Each paw of a walking plush toy ends in a hard sole, the same for all four legs, so 400,000 are needed a year. It fits on an 8 × 8 mm tenon whose end stands 1.8 mm above the lowest point of the paw and which is free for 6 mm of its length, and it holds up the closed end of a cloth sleeve, 1 mm thick, at a height of 3.5 mm; the paw is about 24 mm long there. The hind ones slide on hard floors and carpet under a hip 89.4 mm up, swinging 15.4° each way with part of the toy's 2.4 N weight, and any paw may be pulled with 67 N.

If the underside followed the hip's radius through the whole swing, the toy's back would stay level, but the sole would have to be 2 × 89.4 × sin 15.4° = 47 mm long. The paw allows about half of that.

So it is a 22 mm disc. The middle 15 mm is curved to 89.4 mm, which keeps the height constant for 4.8° each way; a rounded edge takes over from there, and the hip dips 1.5 mm at the ends. Being round, it fits all four legs and has no front edge to catch on carpet.

I mould it in ABS with the underside polished, so that it slides. The dish is 1.8 mm thick. A square pocket, its walls 1.4 mm thick at the root, rises 6 mm over the tenon, opening from 8.1 mm at its floor to 8.3 mm at its mouth for glue. It passes through the sleeve's end, and the cloth is glued to the rim, as nothing clamps it from above.

The part in OpenSCAD (millimetres):

```openscad
// Sole. A smooth dish that slides on the floor; toward the ends of the swing it rolls on its edge, and the rump dips 1.5 mm.
// Its mortise passes through the closed end of the sleeve, which is glued to the rim. z is up.

$fn = 96;
eps = 0.01;

TILT = 9;  // degrees by which the toy sits back on its hind paws; HIP_AT is measured from the wheels' axle, before this tilt
DRAFT = 1;
WHEEL_D = 44;
HIP_AT = [74, 80];
CORE_DEEP = 8;
HIND_L = WHEEL_D / 2 + HIP_AT[1] * cos(TILT) - HIP_AT[0] * sin(TILT);
SOLE_D = 22;
SOLE_H = 3.5;
SOLE_WALL = 1.8;
TENON_W = 8;
TENON_L = 6;
MORTISE_WALL = 1.4;

r = SOLE_D / 2;
edge = r - SOLE_H;
rise = HIND_L - sqrt(HIND_L ^ 2 - edge ^ 2);
mortise = [TENON_W + 0.1, CORE_DEEP + 0.1];

// The edge's arc leaves the ball at a tangent and ends at the rim.
lean = asin(edge / HIND_L);
chord = [r - edge, SOLE_H - rise];
normal = [-sin(lean), cos(lean)];
edge_r = (chord * chord) / (2 * chord * normal);
centre = [edge, rise] + edge_r * normal;
from = lean - 90;
to = atan2(SOLE_H - centre[1], r - centre[0]);

// The mortise's outline, grown by an amount with round corners and drawn up from z = 0, narrowing by the draft.
module raise_up(grow, height, draft = DRAFT) {
    hull()
        for (x = [-1, 1], y = [-1, 1])
            translate([x * mortise[0] / 2, y * mortise[1] / 2, 0])
                cylinder(h = height, r1 = grow, r2 = grow - height * tan(draft));
}

module dish() {
    ball_steps = 16;
    edge_steps = 24;
    rotate_extrude($fn = 192)
        polygon(concat(
            [for (i = [0 : ball_steps - 1])
                let (a = lean * i / ball_steps)
                [HIND_L * sin(a), HIND_L * (1 - cos(a))]],
            [[edge, rise]],
            [for (i = [1 : edge_steps - 1])
                let (a = from + (to - from) * i / edge_steps)
                centre + edge_r * [cos(a), sin(a)]],
            [
                [r, SOLE_H],
                [r - SOLE_WALL, SOLE_H],
                [edge, SOLE_WALL + 0.3],
                [edge - 2, SOLE_WALL],
                [0, SOLE_WALL]
            ]
        ));
}

difference() {
    union() {
        dish();
        translate([0, 0, SOLE_WALL - 0.5])
            raise_up(MORTISE_WALL, TENON_L + 0.5);
    }
    // the mortise narrows downward
    translate([0, 0, SOLE_WALL + TENON_L + eps])
        mirror([0, 0, 1])
            raise_up(0.1 + eps * tan(0.8), TENON_L + eps, 0.8);
}
```
